We need a removable floor for a mains-powered bench unit of 4.9 kg. Take the centre of the opening as datum, x to the rear.

The opening is 253 x 211 mm. The floor screws up against two rails with M4 nuts at x −105, 0 and 105, y ±94.5; the rails' inner edges are at y ±87.4. Four bought rubber feet, 20 mm in diameter with M4 screws, go under it. One foot may see 165 N when somebody leans on the unit.

Cooling air has to come in through the floor: at least 1,200 mm² of opening, and nothing 3 mm thick may enter. Mains terminals hang over the whole floor except the area from x −122 to 2 and y 2 to 70, so openings belong only there. The floor also needs an earth point near its rear edge. Service staff take it off to reach the wiring. Yearly need: 1,000.

A flat plate will do, 252 x 210 mm, which leaves 0.5 mm all round. I make it from 1.5 mm DC01 on the turret punch and powder-coat it.

The air holes are 2 mm in diameter, 30 x 16 at a pitch of 4 mm. That gives 480 x 3.14 = 1,500 mm², all inside the permitted area, and one size at one pitch lets a cluster tool punch many at a stroke. The rest of the floor stays solid under the terminals.

The feet sit at x ±100, y ±80. There their clinch nuts clear the rails, yet each foot's rim reaches 2.6 mm under a rail's edge, so the load has only 7.4 mm of sheet to cross from the foot's centre to the rail. The six screw holes are 5 mm for M4, to take up the tolerance of folded rails. An M4 stud at x 109.5, y 20 takes the earth lead.

CAD program (build123d, mm):

```python
"""Bottom cover. The centre of the opening is at x = MID_X = -25.5, y = 0; the underside is at z = 0."""

from build123d import *

T = 1
COVER_T = 1.5
CLINCH_HOLE = {3: 4.2, 4: 5.4}
STUD_D = 4
SHELL_W = 213
FRONT_X = -153
REAR_X = 102
MID_X = (FRONT_X + REAR_X) / 2
COVER_L, COVER_W = REAR_X - FRONT_X - 2 * T - 1, SHELL_W - 2 * T - 1
COVER_SCREWS = [(MID_X + x, y) for x in (-105, 0, 105) for y in (-94.5, 94.5)]
COVER_HOLE = 5  # takes up the tolerance of the folded rails
FEET = [(MID_X + x, y) for x in (-100, 100) for y in (-80, 80)]
VENT_XY, VENT_D, VENT_PITCH, VENT_COUNT = (-85, 36), 2, 4, (30, 16)  # the floor is solid under every mains terminal
COVER_EARTH = (84, 20)

with BuildPart() as cover:
    with BuildSketch():
        with Locations((MID_X, 0)):
            Rectangle(COVER_L, COVER_W)
        with Locations(VENT_XY), GridLocations(VENT_PITCH, VENT_PITCH, *VENT_COUNT):
            Circle(VENT_D / 2, mode=Mode.SUBTRACT)
        for places, d in ((COVER_SCREWS, COVER_HOLE), (FEET, CLINCH_HOLE[4]), ([COVER_EARTH], STUD_D)):
            with Locations(*places):
                Circle(d / 2, mode=Mode.SUBTRACT)
    extrude(amount=COVER_T)

result = cover.part
```
